The lower run of a 410 mm wide conveyor belt needs a free-running support roller. The belt moves at 1.2 m/s, starting and stopping every two seconds, and drives the roller by friction alone.

The roller turns on a fixed steel axle, 15 mm thick in the middle and 12 mm at the bearings. The bearings are type 6901 (12 x 24 x 6 mm). Their outer end faces are 350 mm apart and should be flush with the roller's ends. A fixed guard stands 20 mm from the axis and must not be touched.

Hard braking of the belt presses up to 400 N on the roller, spread along its length. Paper dust is always present, and now and then a drip of water-based glue. Quantity: 120 a year.

A roller that the belt must speed up every two seconds should be light, so I choose aluminium. Thick-walled tube saves drilling 350 mm of solid bar. It is turned to 32 mm, which leaves 4 mm to the guard, and anodised against glue.

The 20 mm bore clears the axle by 2.5 mm all round and leaves a 6 mm wall. Under 400 N spread over 350 mm, the roller bends 5FL³/384EI = 0.07 mm, with I = 43,600 mm⁴.

Each end has a seat 6 mm deep, so the bearing lies flush against a shoulder. The seat is 8 µm under 24 mm: the outer ring turns with the roller and needs a press fit. The wall there is still 4 mm. Small chamfers lead the bearings in and break the outer edges.

The belt overhangs the roller by 30 mm at each side.

CAD program (CadQuery, mm):

```python
"""Return roller."""

import cadquery as cq

RETURN_D = 32
RETURN_BORE = 20
RETURN_LONG = 350
RETURN_BEARING = (12, 24, 6, 15.8)
SEAT_FIT = 0.008

edge = 0.5  # lead-in chamfer

d = RETURN_D
bore = RETURN_BORE
length = RETURN_LONG
size = RETURN_BEARING

seat, wide = size[1] - SEAT_FIT, size[2]
shell = (
    cq.Workplane("XY")
    .cylinder(length, d / 2)
    .faces(">Z")
    .workplane()
    .cboreHole(bore, seat, wide)
    .faces("<Z")
    .workplane()
    .hole(seat, wide)
    .faces("<Z or >Z")
    .edges()
    .chamfer(edge)
)

result = shell
```
